The fingers of a wet, greasy hand pull on this grip of a pair of poultry shears with up to 400 N, 100 mm behind the pivot, and must not slide forward to the blades. From the pivot axis, with x backwards, y up and z = 0 where the blades meet, it holds a steel tang that lies at z = -4 to 0 as far as x = 55 and is cranked to z = -2.5 to 1.9 from x = 82; the tang is 5 to 9 mm wide in the grip, runs through (90, 5.5) and (138, -7.2), and has 2.5 mm holes there and at (40, -6.5) and (50, -6.5). When shut, the upper handle's underside runs from (35, 4.7) to (50, 8.3) and must land on this one after 0.8° more; 50,000 a year, often left wet.

A tang with holes in it and a grip that is left wet both point to moulding the plastic straight onto the steel: there are no seams along the grip, and the melt keys through the four holes. I use polypropylene with 30% glass, which takes up no water to speak of. Over an 80 mm wide hand, 400 N presses on the 4.4 mm thick tang with only 1.1 MPa.

The grip is 12 mm thick, with 4 mm edge radii for the fingers and 1° of draft each way from the parting plane at z = 0. From x = 82 on it covers the tang by 2.4 mm at the sides, 4.1 mm in front and 3.5 mm behind; in the head, before the crank, 2 mm is left behind. Ahead of the forefinger the head drops about 15 mm below the grip as a guard. The top of the head lies nearly parallel to the upper handle's underside, so the two meet along a flat and not at a corner.

The model, in CadQuery:

```python
"""Lower handle."""

import math
import cadquery as cq

LOWER_HANDLE = [
    (26.8, -10, 6), (34.1, 4, 6.5), (61.5, 10, 240), (97.5, 12, 95), (134, 3.5, 100), (159, -15.5, 4.5),
    (152, -22, 5), (127, -6.5, 90), (96.5, 1.5, 70), (69, -4, 38), (52, -20, 13), (31.5, -16.1, 9.5)]
HANDLE_EDGE_R = 4
HANDLE_T, DRAFT = 12, 1
COVER = 2.4  # plastic beside the tangs, which follow the handles
KEYS, KEY_D = [(40, -6.5), (50, -6.5)], 2.5  # holes that key the lower handle to its tang
CRANK, TANG_Z = (55, 82), -0.3  # the tangs are cranked into the grips' middle, a little nearer the back
LOWER_SUPPORTS = [(90, 5.5), (138, -7.2)]
BLADE_T, STOCK = 4, 0.1  # as ground, and the least that the wheel takes off a face
REAR_BLADE = [
    (36, -14.5, 8), (31, -11.3, 6), (8, -11.3, 60),  # shank
    (-13.5, -10, 6), (-18, 0.5, 2.5), (-59, 0.5, 130), (-99.5, 14, 2.5), (-98, 20.8, 2.5),  # jaw
    (-73, 15.3, 170), (-7, 14.1, 28), (7, 8.3, 15), (15, 2.3, 15), (32, -1.5, 6), (38, 2, 8)]  # back and shank
SET = 0.2
STRIP_T = BLADE_T + SET + 2 * STOCK


def directions(corners):
    """Each corner's point, and the directions in which the outline reaches and leaves it."""
    points = [cq.Vector(x, y) for x, y, _ in corners]
    for k, point in enumerate(points):
        yield point, (point - points[k - 1]).normalized(), (points[(k + 1) % len(points)] - point).normalized()


def outline(corners, z=0):
    sketch = cq.Workplane("XY", origin=(0, 0, z))
    for k, (point, u, v) in enumerate(directions(corners)):
        radius, half_turn = corners[k][2], u.getAngle(v) / 2
        reach = radius * math.tan(half_turn)
        start, end = point - u * reach, point + v * reach
        middle = point + (v - u).normalized() * (radius * (1 / math.cos(half_turn) - 1))
        sketch = sketch.lineTo(start.x, start.y) if k else sketch.moveTo(start.x, start.y)
        sketch = sketch.threePointArc((middle.x, middle.y), (end.x, end.y))
    return sketch.close()


def inset(corners, by):
    """The corners of an outline that lies evenly inside the given one."""
    inner = []
    for corner, (point, u, v) in zip(corners, directions(corners)):
        along = (u + v) * (by / (1 + u.dot(v)))
        inner.append((point.x + along.y, point.y - along.x, corner[2] + math.copysign(by, u.cross(v).z)))
    return inner


def rear_corners():
    return REAR_BLADE + inset(LOWER_HANDLE, COVER)[2:-1]


def make_rear_tang():
    """The rear blade from the pivot back: the flat shank, and the cranked tang, which is not ground."""
    (start, end), tail = CRANK, 165
    inner, outer = SET + STOCK, -(BLADE_T + STOCK)
    crank = TANG_Z + (BLADE_T - SET) / 2
    strip = (
        cq.Workplane("XZ")
        .polyline([
            (0, 0), (0, -BLADE_T), (start, -BLADE_T), (start, outer), (end, outer + crank), (tail, outer + crank),
            (tail, inner + crank), (end, inner + crank), (start, inner), (start, 0)])
        .close()
        .extrude(50, both=True)
    )
    blank = (
        outline(rear_corners())
        .pushPoints(KEYS + LOWER_SUPPORTS)
        .circle(KEY_D / 2)
        .extrude(STRIP_T, both=True)
    )
    return strip.intersect(blank)


def grip(corners):
    """A handle's outer form, drafted both ways from the shear plane."""
    height = HANDLE_T / 2
    top = inset(corners, height * math.tan(math.radians(DRAFT)))
    form = cq.Solid.makeLoft([outline(corners).val(), outline(top, height).val()], True)
    return (
        cq.Workplane(obj=form)
        .faces(">Z")
        .edges()
        .fillet(HANDLE_EDGE_R)
        .mirror("XY", union=True)
    )


result = grip(LOWER_HANDLE).cut(make_rear_tang())
```
